A removable housing is wanted for the bearing that locates a cart's wheel shaft. Datum: the machined face of a steel ring on the girder, plus toward the wheel. The housing goes in from the minus side.

The ring has a 200 mm bore, is 270 mm across, and carries six M16 threads on a 236 mm circle. The bearing, 160 mm outside, lies from 11 to 51 and must be held toward the wheel. Beyond it a 115 x 140 x 12 seal runs on the shaft's collar; the wheel's back is at 70. On the minus side a 200 mm cover with a 160 mm spigot, held by four M10 on 180 mm, keeps the bearing in with 0.25 mm of end play.

Loads are up to 60 kN radial and 8 kN sideways, either way. Grease inside, dust outside. 160 a year.

Cut from solid, a blank 270 mm across and 88 mm long weighs about 40 kg, and the finished part about 11. At 160 a year a casting pattern pays for itself, so it is sand cast in ductile iron, which also takes shocks from rail joints.

A 20 mm flange sits on the ring, with six 17.5 mm holes. The spigot is 0.06 mm under the ring's 200, so it centres the housing yet slides in by hand. It ends at 68, 2 mm short of the wheel.

Inside, the 160 mm bore stops at a shoulder at 51, which takes the side load toward the wheel. Next come the 140 mm seal bore and a 3 mm lip with a 125 mm opening, which keeps coarse dirt off the seal. The wall round the bearing is 20 mm.

Spigot and flange are turned first and the bores true to them, because the shaft's line depends on it. The four M10 holes are blind and end inside the wall.

The part in CadQuery (millimetres):

```python
"""Inner seat. z = 0 is the flange's free face, 20 mm to the minus side of the ring's face; z runs toward the wheel."""

from math import radians, tan
import cadquery as cq

girder_x = 750
girder_inside = 200
web_t = 12
web_in = girder_x - girder_inside / 2 - web_t
wheel_x = 685  # the wheel's back, from the cart's middle
seat_bore = 160.02
collar_w = 19
seal_d = 140
seat_lip_d, seat_lip_t, seat_gap = 125, 3, 2
seat_spigot_d = 200
spigot_play = 0.06
ring_d, ring_t, seat_flange_t, seat_screws, seat_screw_pcd = 270, 23, 20, 6, 236
inner_seat_x = web_in - ring_t - seat_flange_t
inner_seat_length = wheel_x - seat_gap - inner_seat_x
inner_seat_shoulder = wheel_x - collar_w - inner_seat_x
cover_screws = 4
cover_screw_pcd = 180
cover_thread, cover_drill = 21, 26
lead_in = 1.5


def blind_hole(d, pitch, thread, depth):
    """The room of a tapped hole: the thread, then the drill's further depth and point."""
    core = (d - pitch) / 2
    outline = [(0, 0), (d / 2, 0), (d / 2, thread), (core, thread), (core, depth), (0, depth + core * tan(radians(31)))]
    return cq.Workplane("XZ").polyline(outline).close().revolve(360, (0, 0, 0), (0, 1, 0))


def inner_seat_outline():
    end, bore, spigot = inner_seat_length, seat_bore / 2, (seat_spigot_d - spigot_play) / 2
    return [(bore, 1), (bore + 1, 0), (ring_d / 2 - lead_in, 0), (ring_d / 2, lead_in), (ring_d / 2, seat_flange_t), (spigot, seat_flange_t),
            (spigot, end - lead_in), (spigot - lead_in, end), (seat_lip_d / 2, end), (seat_lip_d / 2, end - seat_lip_t), (seal_d / 2, end - seat_lip_t),
            (seal_d / 2, inner_seat_shoulder + 1), (seal_d / 2 + 1, inner_seat_shoulder), (bore, inner_seat_shoulder)]


seat = cq.Workplane("XZ").polyline(inner_seat_outline()).close().revolve(360, (0, 0, 0), (0, 1, 0))

screw_holes = (
    cq.Workplane("XY")
    .polarArray(seat_screw_pcd / 2, 0, 360, seat_screws)
    .circle(17.5 / 2)
    .extrude(seat_flange_t)
)

cover_hole = blind_hole(10, 1.5, cover_thread, cover_drill).val()
cover_holes = (
    cq.Workplane("XY")
    .polarArray(cover_screw_pcd / 2, 45, 360, cover_screws)
    .eachpoint(lambda loc: cover_hole.moved(loc))
)

result = seat.cut(screw_holes).cut(cover_holes)
```
